A thin steel band, 16.4 mm wide, covers the slot of a cylinder tube. The table runs along it at up to 1 m/s, and at each end of the table a wiper must clear the band of dust and press it down onto its seat.

The wiper is held in the plastic end cover, in a pocket 21.2 wide, 1.8 high and 2.8 deep along the travel. The pocket opens toward the table, where a steel plate shuts it. Its lower side is 2.55 above the band's top face. Below it the end cover has a window 17.2 wide, and the cover's outer face is 4.0 from the pocket's open side; before the wiper is pressed on the band, nothing may stand out beyond that. Expect fine chips, some grease, and 5 to 60 °C. We need 40,000 a year, two per cylinder.

The wiper has to follow the band and give way to a chip, so it is a rubber lip on a block: NBR, which stands grease, compression moulded in one piece.

The block is 21 x 2.8 x 1.8 mm and fills its pocket. The steel plate shuts it in, so it needs no glue or screw.

The lip is 16.4 mm wide, the band's own width, and goes through the 17.2 mm window with room at both sides; a 15 mm lip would leave 0.7 mm of the band unwiped at each edge. It leans outward, away from the table, so that it pushes dirt ahead of it. Measured along the travel, it thins from 1.5 mm at the root to 0.9 mm at the tip; square to the leaning lip that is about 1.35 and 0.8 mm. As moulded, the tip reaches 0.35 mm below the band's top face; that bend gives the pressure that wipes and holds the band down. Before it is bent, it ends 0.1 mm inside the end cover's outer face. The parting line follows the front of block and lip.

The model, in CadQuery:

```python
"""Scraper. Its origin is in the middle of the block's lower back edge, 2.55 above the band's top face; X points away from the table.

BAND_Z and SCRAPER_FOOT_Z count from the cylinder's floor.
"""

import cadquery as cq

BAND_Z = 37.3
BAND_T = 0.15
CAP_T = 6
LIP_T = 0.9
FLANGE_T = 2
SCRAPER_W, SCRAPER_T, SCRAPER_FOOT_Z, SCRAPER_H, SCRAPER_LIP_W, SCRAPER_SQUEEZE = 21, 2.8, 40, 1.8, 16.4, 0.35


def scraper_lip():
    """The lip's side view, from the scraper's back: it leans out under the end cover and presses on the dust band."""
    tip, z = CAP_T - FLANGE_T - 0.1, BAND_Z + BAND_T - SCRAPER_SQUEEZE - SCRAPER_FOOT_Z
    return [(SCRAPER_T - 1.5, 0), (tip - LIP_T, z), (tip, z), (SCRAPER_T, 0)]


lip = cq.Workplane("XZ").polyline(scraper_lip()).close().extrude(SCRAPER_LIP_W / 2, both=True)
scraper = (
    cq.Workplane("XY")
    .box(SCRAPER_T, SCRAPER_W, SCRAPER_H, centered=(False, True, False))
    .union(lip)
)

result = scraper
```
